- Drives the steering gear of a robot's wheel unit.
- Mating gear: 100 teeth, module 1.5, 20 degrees, steel; centre distance 90.
- Motor shaft: 10 in diameter, pointing down from a 12 mm shoulder and ending 17.5 below it, with an M4 thread in its end. Its key is 3 wide and 14 long and stands 1.2 out.
- The gear's teeth lie from 2 to 17 below that shoulder.
- Torque at the shaft: 8 N m rated, 16 N m peak, both ways, at up to 75 rpm.
- Open to lint, lightly greased; 400 a year.

Centre distance and gear settle the teeth: 2 x 90 / 1.5 - 100 = 20.

At peak, the tooth force is 16 / 0.015 = 1.07 kN. Over the gear's 15 mm face that bends the teeth at about 1,070 / (15 x 1.5 x 0.32) = 150 MPa. The key's side sees 3.2 kN on 17 mm2, or 190 MPa. Mild steel would be near its limit there, so I use 42CrMo4.

The pinion is 18 long. It covers the gear's face by 1 and 2 mm, and stands 0.5 past the shaft's end, so that a screw and washer clamp it against the shoulder instead of bottoming on the shaft.

It is turned and reamed to 10, hobbed, then broached for the key. About 6.5 mm of steel remains between keyway and tooth root. The teeth are cut 0.1 thin for backlash, and the part is blackened.

The model, in FreeCAD:

```python
"""Steering pinion. Its lower end is z = 0; the motor shaft's shoulder bears on its upper end, z = 18."""

import math
import FreeCAD as App
import Part
from FreeCAD import Vector

MODULE = 1.5
PINION_TEETH = 20
BACKLASH = 0.1
PINION_H = 18
PINION_BORE = 10
PINION_KEY = 3


def polar(r, angle):
    return Vector(r * math.cos(math.radians(angle)), r * math.sin(math.radians(angle)), 0)


def gear_outline(teeth):
    """Involute teeth of 20 degrees, the first centred on x."""
    pitch_r = MODULE * teeth / 2
    base_r, root_r, tip_r = pitch_r * math.cos(math.radians(20)), pitch_r - 1.25 * MODULE, pitch_r + MODULE
    involute = lambda r: math.tan(a := math.acos(min(base_r / r, 1))) - a
    half = lambda r: math.degrees((math.pi * MODULE / 2 - BACKLASH) / (2 * pitch_r) + involute(pitch_r) - involute(r))
    foot_r = root_r + 0.3 * MODULE
    root = half(foot_r) + math.degrees(0.25 * MODULE / root_r)
    edges = []
    for k in range(teeth):
        mid = 360 * k / teeth
        for way in (-1, 1):
            edges.append(Part.LineSegment(polar(root_r, mid + way * root), polar(foot_r, mid + way * half(foot_r))).toShape())
            edges.append(Part.Arc(*[polar(r, mid + way * half(r)) for r in (foot_r, pitch_r, tip_r)]).toShape())
        edges.append(Part.Arc(*[polar(tip_r, mid + way * half(tip_r)) for way in (-1, 0, 1)]).toShape())
        edges.append(Part.Arc(*[polar(root_r, mid + a) for a in (root, 180 / teeth, 360 / teeth - root)]).toShape())
    return Part.Face(Part.Wire(Part.sortEdges(edges)[0]))


def make_steering_pinion():
    pinion = gear_outline(PINION_TEETH).extrude(Vector(0, 0, PINION_H))
    pinion = pinion.cut(Part.makeCylinder(PINION_BORE / 2, PINION_H))
    keyway = Part.makeBox(PINION_BORE / 2 + 1.4, PINION_KEY, PINION_H, Vector(0, -PINION_KEY / 2, 0))  # keyway DIN 6885
    return pinion.cut(keyway)


result = make_steering_pinion()
Part.show(result)
```
